Needed: the piece that carries one end of a track wheel's axle in its fork plate. Four per machine, 80 a year. Take the bearing's outer face as zero and measure outward.

- Axle: 35 mm in diameter, ending at 28.6 mm, with an M16 thread 35 mm deep in its end.
- A rubber shaft seal for a 45 mm shaft runs from 2 to 12 mm.
- Fork plate: from 29 to 39 mm, with a 45.4 mm hole.

The wheel already stands between the plates with its axle, bearings and seals, so this piece has to enter from outside. It must clamp the bearing's inner ring. In the worst knock the fork plate pushes on it with 25 kN, and no bolt may carry that in shear. Mud and water reach the seal's outer side.

The seal calls for a 45 mm running surface that won't rust under its lip. The piece is therefore turned from stainless 304, with its outside at 45 mm from the bearing right through the fork plate. The same surface bears in the plate: 25 kN on 45 × 10 mm is 56 MPa.

Bare 304 is too soft for the seal, though. It has about 200 HV, and a lip that runs in mud wants 55 HRC, or some 600 HV; on less, grit cuts a groove under the lip and water gets into the bearing. The first 15 mm from the mouth are therefore turned to 44.9 mm, hard-chromed 0.1 mm thick and ground back to 45 mm, which leaves 0.05 mm of chrome, at Ra 0.2 to 0.8 µm and without spiral marks. Hard chrome has 800 HV or more, and the seal ends 3 mm short of its edge. The bore and the mouth's face are masked in the bath: 0.1 mm of chrome all round would close the 35.1 mm bore to 34.9 mm, and the axle wouldn't enter. The model below has the finished 45 mm, chrome included, so the drawing has to call for the chrome, the masking and the grinding.

A 35.1 mm bore takes the axle. It is 30 mm deep, 1.4 mm more than the axle reaches, so the M16 bolt presses the sleeve's mouth onto the inner ring and doesn't bottom on the axle.

The outer end is solid, 15 mm thick, with a 17.5 mm bolt hole. Load passes from plate to sleeve to axle, and the bolt only clamps.

A cap 60 mm in diameter and 6 mm thick lies on the plate's outer face, so that the plate can't slip off the sleeve. Chamfers of 0.8 mm at the mouth help it through the seal.

The model, in FreeCAD:

```python
"""Idler sleeve."""

import FreeCAD as App
import Part
from FreeCAD import Vector

CLEAR = {3: 3.4, 4: 4.5, 5: 5.5, 6: 6.6, 8: 9, 10: 11, 12: 13.5, 16: 17.5, 20: 22}
BEARING = (35, 72, 17)
BEARING_Z = 58
SLEEVE_D = 45  # clamps the bearing's inner ring, and the seal runs on it; finished size, with ground hard chrome on the first 15
SLEEVE_CAP = (60, 6)  # the front idler's sleeves pass through the fork plates and bear in them, so that their bolts only clamp
FORK_HALF = 104
FORK_T = 10


def turned(profile):
    points = [Vector(r, 0, z) for r, z in profile]
    face = Part.Face(Part.makePolygon(points + points[:1]))
    return face.revolve(Vector(0, 0, 0), Vector(0, 0, 1), 360)


def capped_sleeve(seat, deep, lead=0.8):
    """From the bearing's inner ring to the cap, which lies on the fork plate at seat."""
    a, b, cap, top = (BEARING[0] + 0.1) / 2, SLEEVE_D / 2, SLEEVE_CAP[0] / 2, seat + SLEEVE_CAP[1]
    return [(a + lead, 0), (b - lead, 0), (b, lead), (b, seat), (cap - lead, seat), (cap, seat + lead), (cap, top - lead), (cap - lead, top), (0, top), (0, deep), (a, deep), (a, lead)]


SLEEVE_FROM = BEARING_Z + BEARING[2]
IDLER_SLEEVE = capped_sleeve(FORK_HALF + FORK_T - SLEEVE_FROM, FORK_HALF + 1 - SLEEVE_FROM)

part = turned(IDLER_SLEEVE)
part = part.cut(Part.makeCylinder(CLEAR[16] / 2, FORK_HALF))

result = part
Part.show(result)
```
